On a small tug, a coil spring presses each wheel rocker down. The spring stands round an upright post, and we need the piece that holds its upper end and stops the rocker's upward travel.

Take the post's top face as zero, heights upward. The post is 14 in diameter with an M8 thread in its end. The spring is 32 outside and 26 inside, its top end sits at 0, and it pushes up with about 125 N as fitted and 195 N at its shortest. A hollow rubber buffer, 24 in diameter and 25 tall, sits on the post with its top at -36, and needs backing there. When the rocker strikes it, it pushes up with about 350 N: half the vehicle's weight on one wheel, through the rocker's lever.

The spring shortens by up to 19 mm and must not snag or buckle. Dry indoor air with floor dust. 240 a year.

One turned piece can do three jobs: seat the spring, guide it and back the buffer. It has a flange 36 across and 6 thick, and below it a sleeve 24 across and 36 long. The sleeve ends exactly on the buffer. It leaves 1 mm all round inside the spring, which keeps the coils upright as they shorten.

A 14.5 mm bore slips over the post until the flange's web lands on the post's end. An M8 screw through a 9 mm hole then takes both loads, at most 545 N in all. The sleeve's end has 250 mm² of area inside its chamfer, so the buffer loads it with 1.4 MPa. At such stresses aluminium 6061 is ample; it turns fast and needs no coating indoors.

Sleeve, bores and spring seat are cut from one end in one clamping, so they run true to each other. The piece is then parted and faced. A small chamfer keeps the sleeve's outer edge from cutting the rubber.

CAD program (build123d, mm):

```python
"""Spring cup. Seats the spring and guides it; its end backs the upper buffer."""

from math import cos, radians, tan
from build123d import *

CLEAR = {3: 3.4, 4: 4.5, 5: 5.5, 6: 6.6, 8: 9, 10: 11}  # ISO 273 clearance holes
PAD_T = 8
LUG_Z = 94
ROD_D = 14
BUFFER, SPRING, CUP_T = (24, 25), (32, 3, 80), 6
SPRING_Z = LUG_Z + PAD_T
POST_TOP, UPPER_BUFFER_Z = SPRING_Z + SPRING[2], SPRING_Z + 19


def outline(corners, inset=0):
    """A face through corners (u, v) or (u, v, radius), anticlockwise; inset moves its edge inward."""
    points, bends = [Vector(c[0], c[1]) for c in corners], []
    for k, corner in enumerate(corners):
        a, b = (points[k] - points[k - 1]).normalized(), (points[(k + 1) % len(points)] - points[k]).normalized()
        hand, half = (1 if a.cross(b).Z > 0 else -1), radians(a.get_angle(b)) / 2
        inward = Vector(-a.Y - b.Y, a.X + b.X).normalized()
        tip = points[k] + inward * (inset / cos(half))
        r = corner[2] - hand * inset if len(corner) > 2 else 0
        bends.append((tip - a * r * tan(half), tip + inward * hand * r * (1 / cos(half) - 1), tip + b * r * tan(half)))
    edges = []
    for before, bend in zip([bends[-1], *bends], bends):
        if (bend[0] - before[2]).length > 1e-6:
            edges.append(Edge.make_line(before[2], bend[0]))
        if (bend[0] - bend[2]).length > 1e-6:
            edges.append(Edge.make_three_point_arc(*bend))
    return Face(Wire(edges))


def turned(profile, mode=Mode.ADD):
    """Revolves corners (radius, z), anticlockwise, about z."""
    revolve(Plane.XZ * outline(profile), Axis.Z, mode=mode)


bore, guide, drop = ROD_D / 2 + 0.25, BUFFER[0] / 2, UPPER_BUFFER_Z + BUFFER[1] - POST_TOP
with BuildPart() as cup:
    turned([
        (CLEAR[8] / 2, 0), (bore, 0), (bore, drop), (guide - 0.5, drop), (guide, drop + 0.5), (guide, 0),
        (SPRING[0] / 2 + 2, 0), (SPRING[0] / 2 + 2, CUP_T - 1), (SPRING[0] / 2 + 1, CUP_T), (CLEAR[8] / 2, CUP_T),
    ])

result = cup.part
```
